For a three-phase motor we need the stator sheet: 160 to a stack of 80 mm, 480,000 a year. The rotor has eight magnet poles, is 58.8 mm across and turns at 2,000 rpm, so the field alternates at 133 Hz. Leave it 0.6 mm of air.

The stack is held by shrinkage in an aluminium housing bored to 104.91 mm. At 45 degrees the housing has a groove 4.6 mm wide, reaching out to 54.3 mm radius. Four M5 bolts run through the stack on a 96 mm circle, at 60, 120, 240 and 300 degrees, and their 8.5 mm heads clamp its end. Each phase needs 84 turns of 1 mm wire, wound in place by a needle 2.2 mm wide. Cogging should be small.

Twelve slots suit eight poles: every tooth carries one coil, four to a phase, with 21 turns each. Cogging then comes in 24 small steps a turn.

The outside is 105 mm, which gives 0.09 mm of shrink, and the bore is 60 mm. Slot mouths are 2.6 mm wide, so the 2.2 mm needle passes. Teeth are 8 mm wide, with shoes toward the rotor. The copper fills less than a third of each slot, which leaves room for the needle's lane and the insulation.

The 6 mm bolt holes lie behind teeth, where the steel is 11 mm deep instead of 9.5 mm behind a slot. A nose 4 mm wide and 1.5 mm high on the rim enters the housing's groove and lines the holes up with the bolts.

The sheets are stamped from 0.5 mm M400-50A and phosphated, to hold down losses at 133 Hz.

The part in build123d (millimetres):

```python
"""Stator lamination."""

import functools
import math
from build123d import *

FLANGE_SCREW_R = 48
FLANGE_SCREW_ANGLES = (60, 120, 240, 300)
THROUGH_HOLE = 6
STATOR_D = 105
STATOR_BORE = 60
SLOTS = 12
LAMINATION = 0.5
STATOR_KEY, STATOR_KEY_ANGLE = (4, 1.5), 45  # a nose on the rim, which lies in a groove of the housing and clocks the holes: width, height
TOOTH_HALF, TOOTH_TIP, YOKE, SLOT_MOUTH = 4, 31.8, 41.5, 2.6  # a winding needle of 2.2 passes the mouth, and a lane as wide stays between the coils


def polar(r, degrees):
    return r * math.cos(math.radians(degrees)), r * math.sin(math.radians(degrees))


FLANGE_SCREWS = [polar(FLANGE_SCREW_R, a) for a in FLANGE_SCREW_ANGLES]


def stator_key(play=0):
    width, height = STATOR_KEY
    with BuildSketch() as key:
        with PolarLocations(STATOR_D / 2 - height, 1, STATOR_KEY_ANGLE):
            RectangleRounded(4 * height + 2 * play, width + 2 * play, 0.5)
    return key.sketch


def slot_points(inset=0):
    """One stator slot about +X, from the bore round to the bore; inset: for what lines it."""
    half = 180 / SLOTS
    beside_tooth = lambda u, v: Vector(u, v).rotate(Axis.Z, -half)
    mouth = SLOT_MOUTH / 2
    lower = [Vector(STATOR_BORE / 2 - 1, -mouth), Vector(TOOTH_TIP + inset, -mouth), beside_tooth(TOOTH_TIP + inset, TOOTH_HALF + inset),
             beside_tooth(YOKE - inset, TOOTH_HALF + inset)]
    return [(p.X, p.Y) for p in lower] + [((YOKE - inset) / math.cos(math.radians(half)), 0)] + [(p.X, -p.Y) for p in reversed(lower)]


@functools.cache
def slotted_ring(outside, bore, screw_way):
    with BuildSketch() as slot:
        Polygon(*slot_points(), align=None)
    with BuildSketch() as sheet:
        Circle(outside / 2)
        Circle(bore / 2, mode=Mode.SUBTRACT)
        with PolarLocations(0, SLOTS, 180 / SLOTS):
            add(slot.sketch, mode=Mode.SUBTRACT)
        with Locations(*FLANGE_SCREWS):
            Circle(screw_way / 2, mode=Mode.SUBTRACT)
    return sheet.sketch


def stator_outline():
    with BuildSketch() as sheet:
        add([slotted_ring(STATOR_D, STATOR_BORE, THROUGH_HOLE), stator_key()])
    return sheet.sketch


with BuildPart() as lamination:
    extrude(stator_outline(), LAMINATION)

result = lamination.part
```
